To tilt a board of a folding workbench, the user presses a button with each thumb, which slides a pin and frees a lock; there are four pins a bench, 200,000 a year. The pin crosses a bracket 42 mm wide with 1.5 mm walls and 8 mm holes, and enters from the side of the button, which must rest 6 mm off the bracket for its stroke. From the button's underside, a locking cone with a 7.55 mm bore sits 8 to 15 mm along and is pressed on inside the bracket; beyond it come a washer with an 8.4 mm bore and a spring with an 8.8 mm one, and the cone carries up to 5.5 kN across the pin, 2.75 mm from the middle of the near wall.

Everything but the button has to pass an 8 mm hole, so the pin steps down from the button. A 7.8 mm guide, 8 mm long, slides in the near wall. A knurled 7.6 mm seat, 7 mm long, takes the cone with 0.05 mm of grip. A 7.4 mm shank carries washer and spring and slides in the far wall.

The pin is 50 mm long under the button. At rest it spans the 6 mm stroke and the 42 mm bracket, with 2 mm to spare.

The cone's load bends the pin by about 14 Nm between the two walls. On the seat's 43 mm³ that is about 330 MPa, which cold-worked low-carbon steel should bear.

The button is 15 mm across and 3 mm thick, with a bevelled edge and a dimple for the thumb. Two blows of a cold header form the pin, the seat is knurled, and zinc keeps it sliding in a damp shed.

CAD program (CadQuery, mm):

```python
"""Index pin. A dimpled button, a sliding guide in the bracket's inner wall, a knurled seat for the cone, and a plain shank for spring and washer."""

import cadquery as cq

SADDLE_T = 3
PIN_BREAK = 0.5
SADDLE_W = 38
BRACKET_W = 42
INDEX_L, INDEX_D, BUTTON_D, BUTTON_H, BUTTON_EDGE, DIMPLE_D, DIMPLE_H, PUSH = 50, 7.4, 15, 3, 1, 5, 1, 6
GUIDE_D = 7.8
SEAT_D = 7.6
CONE_L = 7
CONE_DEPTH = SADDLE_T
SADDLE_INSET = (BRACKET_W - SADDLE_W) / 2
CONE_AT = PUSH + SADDLE_INSET + SADDLE_T - CONE_DEPTH

pin = cq.Workplane("XY").circle(BUTTON_D / 2).extrude(BUTTON_H).faces(">Z").edges().chamfer(BUTTON_EDGE)
for d, length in ((GUIDE_D, CONE_AT), (SEAT_D, CONE_AT + CONE_L), (INDEX_D, INDEX_L)):
    pin = pin.union(cq.Workplane("XY").circle(d / 2).extrude(-length))
pin = pin.faces("<Z").edges().chamfer(PIN_BREAK)

dimple = (
    cq.Workplane("XZ")
    .moveTo(0, BUTTON_H - DIMPLE_H)
    .lineTo(DIMPLE_D / 2, BUTTON_H)
    .lineTo(0, BUTTON_H)
    .close()
    .revolve(360, (0, 0), (0, 1))
)

result = pin.cut(dimple)
```
